We need the piece that holds the front left caster of a warehouse robot; 150 a year. Datum: the floor under the swivel axis, x outboard, y rearward, z up, in mm.

The caster's top plate is 80 × 100, with its upper face at 155 and four M8 screws at (±30, ±38). Its wheels sweep a radius of 83 up to 125 high. The load is 1.7 kN standing, and up to double that over a step.

The welded frame offers a base plate with its top at 26 and an upright wall at y = 78, both cut out where the wheels swing. Two posts for the cover stand on your part, screwed from below: M8 at (66, 56) and M5 at (46, −12). The M8 post also takes an eye bolt for an upright sling, to lift the empty robot of 150 kg by four such posts.

Keep clear of a scanner box that fills x below −55, y below −23 and z above 121, and of the skirt's inside corner, radius 72 about (40, −10).

The caster needs a stiff roof over a free circle of 83 radius, so I bend a U from 6 mm S235, laser-cut. Its legs stand 172 apart inside, which leaves just under 3 mm to the wheels. They are welded to the base plate, and the rear end to the wall.

The roof's underside lies at 155, on the caster's plate. Over a step, with the wheels trailing 18 mm toward one leg, that leg takes 2.04 kN. At the screws, 59 mm from the leg's middle, that is 120 Nm on 112 mm of sound plate, or 179 MPa even if the legs gave no stiffness. S235 allows that. If only two of the four lifting posts carry the robot, each pulls straight up with 0.74 kN, 23 mm from the leg's middle: 17 Nm on the 35 mm of plate beside its hole, or 81 MPa.

The front inner corner is cut away to x = −48 and y = −19, so the scanner box has 7 and 4 mm of air. The leg under that corner goes too, since no roof is left to hold it. A 64 × 86 window in each leg saves weight. The post holes lie clear of the bends, so their screw heads seat flat.

CAD program (CadQuery, mm):

```python
"""Mirrored bridge."""

import cadquery as cq

DIMPLE_X = 296
DIMPLE_Y = 268
PILLAR_X, PILLAR_Y = 276, 336  # the small screws on the shell's top
PLATE = 6
BASE_Z = 20
FRAME_BEND_R = 8
FLOOR_Z = BASE_Z + PLATE
CASTER_X = 230
CASTER_Y = 324
CASTER_HOLES = (30, 38)
FRONT_CASTER_H = 155
BRIDGE_OUT = 322
FRONT_BRIDGE_IN, FRONT_BRIDGE_END, BRIDGE_NOTCH = 138, 376, (182, 343)  # the notch clears the scanner's shield
BRIDGE_TOP = FRONT_CASTER_H + PLATE
FRONT_BRIDGE_WINDOW = 64
BRIDGE_FOOT = 14
BRIDGE_HEAD = 35
BULKHEAD_Y = 240
BULKHEAD_FACE = BULKHEAD_Y + PLATE
CLEAR = {3: 3.4, 4: 4.5, 5: 5.5, 6: 6.6, 8: 9, 10: 11, 12: 12.5}
SIDES = (1, -1)  # right and left, or front and rear


def corners(x, y, centre=(0, 0)):
    return [(centre[0] + sx * x, centre[1] + sy * y) for sy in SIDES for sx in SIDES]


def folded(left, right, top, thickness, radius, start, end):
    """Sheet of one width, bent into a U that stands on its open end."""

    def block(inset, r):
        return (
            cq.Workplane("XY", origin=(left + inset, start, FLOOR_Z))
            .box(right - left - 2 * inset, end - start, top - inset - FLOOR_Z, centered=False)
            .edges("|Y and >Z")
            .fillet(r)
        )

    return block(0, radius + thickness).cut(block(thickness, radius))


BRIDGE_HOLES = {CLEAR[8]: corners(*CASTER_HOLES) + [(DIMPLE_X - CASTER_X, DIMPLE_Y - CASTER_Y)], CLEAR[5]: [(PILLAR_X - CASTER_X, PILLAR_Y - CASTER_Y)]}


def bridge(inside, start, end, window_y, window, holes):
    """A U over a caster."""
    body = folded(inside - CASTER_X, BRIDGE_OUT - CASTER_X, BRIDGE_TOP, PLATE, FRAME_BEND_R, start, end)
    opening = (
        cq.Workplane("XY", origin=(0, window_y, FLOOR_Z + BRIDGE_FOOT))
        .box(2 * (BRIDGE_OUT - inside), window, BRIDGE_TOP - BRIDGE_HEAD - FLOOR_Z - BRIDGE_FOOT, centered=(True, True, False))
        .edges("|X")
        .fillet(12)
    )
    body = body.cut(opening)
    top = cq.Workplane("XY", origin=(0, 0, BRIDGE_TOP))
    for d, spots in holes.items():
        body = body.copyWorkplane(top).pushPoints(spots).hole(d, PLATE)
    return body


def bridge_notch():
    return (
        cq.Workplane("XY", origin=(BRIDGE_NOTCH[0] - CASTER_X - 2 * BRIDGE_TOP, BRIDGE_NOTCH[1] - CASTER_Y, 0))
        .box(2 * BRIDGE_TOP, BRIDGE_TOP, BRIDGE_TOP, centered=False)
        .edges("|Z")
        .fillet(PLATE)
    )


def make_caster_bridge():
    """The front right piece, with y forward; the mirror at the end makes it the front left one, with y rearward. The origin is on the floor under the caster's swivel."""
    start = BULKHEAD_FACE - CASTER_Y
    front = bridge(FRONT_BRIDGE_IN, start, FRONT_BRIDGE_END - CASTER_Y, (start + BRIDGE_NOTCH[1] - CASTER_Y) / 2, FRONT_BRIDGE_WINDOW, BRIDGE_HOLES)
    return front.cut(bridge_notch())


result = make_caster_bridge().mirror("XZ")
```
